- The removable side of a kitchen machine's electrical cabinet; fitters take it off with a screwdriver.
- Datum: lower rear corner of the opening, and the outer face of its 1.2 mm frame.
- Opening: 498.5 mm high, 409.4 wide at the bottom and 321.5 at the top. The rear edge is upright; the front edge leans back 10°.
- Behind the frame, ledges support the panel's front and rear edges, 1.2 mm in from the datum face.
- Along the bottom a sill angle stands 10.4 mm in, and rises 6.5 mm above the opening's edge.
- M4 nuts at 371.7 forward, 52.5 up, and at 300.5 forward, 456.5 up.
- Two tongues, 50 mm long, get welded inside the rear edge, centred 155.5 and 341.5 up.
- Wiped daily, pushed by hand; IP20. Yearly need: 600.

The panel only has to stay flat and shut, so 1 mm stainless 304 is enough if its free edges are stiffened. Front and rear edges rest on ledges and stay plain, which also leaves the rear flat for the tongues. Top and bottom have no ledge, so both are folded in by 10 mm.

The lower fold does a second job. It ends 0.2 mm short of the sill angle, so a push on the bottom edge is stopped there.

The outline runs 1 mm inside the opening all round: 496.5 mm high, about 407 mm wide below and 320 mm above. That gap suits a welded frame and is far too small for a finger. With its inner face on the ledges, the panel lies 0.2 mm behind the frame's face. Two 4.5 mm holes take the M4 screws. Laser cutting and two folds make it.

The part in CadQuery (millimetres):

```python
"""Service panel.

x runs forward from the cabinet's rear, y up from the table, and z out of the panel's outer face.
The opening's lower rear corner lies at x = 20, y = 31.5, and the frame's outer face at z = 0.2.
"""

import math
import cadquery as cq

SKIN = 1  # gauge of the sheet
CLEAR = {3: 3.4, 4: 4.5, 5: 5.5, 6: 6.6, 8: 9}  # clearance holes by thread
DECK_Z = 30
CAB_H = 550
CAB_D = 450
CAB_LEAN = 10
FRAME_W, SILL_Z = 20, 31.5
DOOR_GAP, DOOR_FOLD = 1, 10
DOOR_SCREW_IN, DOOR_SCREW_ZS = 48, (84, 488)


def front_y(z, inset=0):
    """The cabinet's leaning front at a height, or a line that lies inset behind it."""
    return CAB_D - (z - DECK_Z) * math.tan(math.radians(CAB_LEAN)) - inset / math.cos(math.radians(CAB_LEAN))


DOOR_SCREWS = [(front_y(z, DOOR_SCREW_IN), z) for z in DOOR_SCREW_ZS]


def door_outline(inset):
    rear, low, high = FRAME_W + inset, SILL_Z + inset, CAB_H - FRAME_W - inset
    return [(rear, low), (front_y(low, rear), low), (front_y(high, rear), high), (rear, high)]


outline = door_outline(DOOR_GAP)
low, high = outline[0][1], outline[2][1]

# the space between the two folds, open at the back and at both ends
cavity = (
    cq.Workplane("XY")
    .box(CAB_D, high - low - 2 * SKIN, DOOR_FOLD - SKIN, centered=False)
    .edges("|X and >Z")
    .fillet(SKIN)
    .translate((0, low + SKIN, -DOOR_FOLD))
)

panel = (
    cq.Workplane("XY")
    .polyline(outline)
    .close()
    .extrude(-DOOR_FOLD)
    .edges("|X and >Z")
    .fillet(2 * SKIN)
    .cut(cavity)
)

screw_holes = cq.Workplane("XY").pushPoints(DOOR_SCREWS).circle(CLEAR[4] / 2).extrude(-DOOR_FOLD)

result = panel.cut(screw_holes)
```
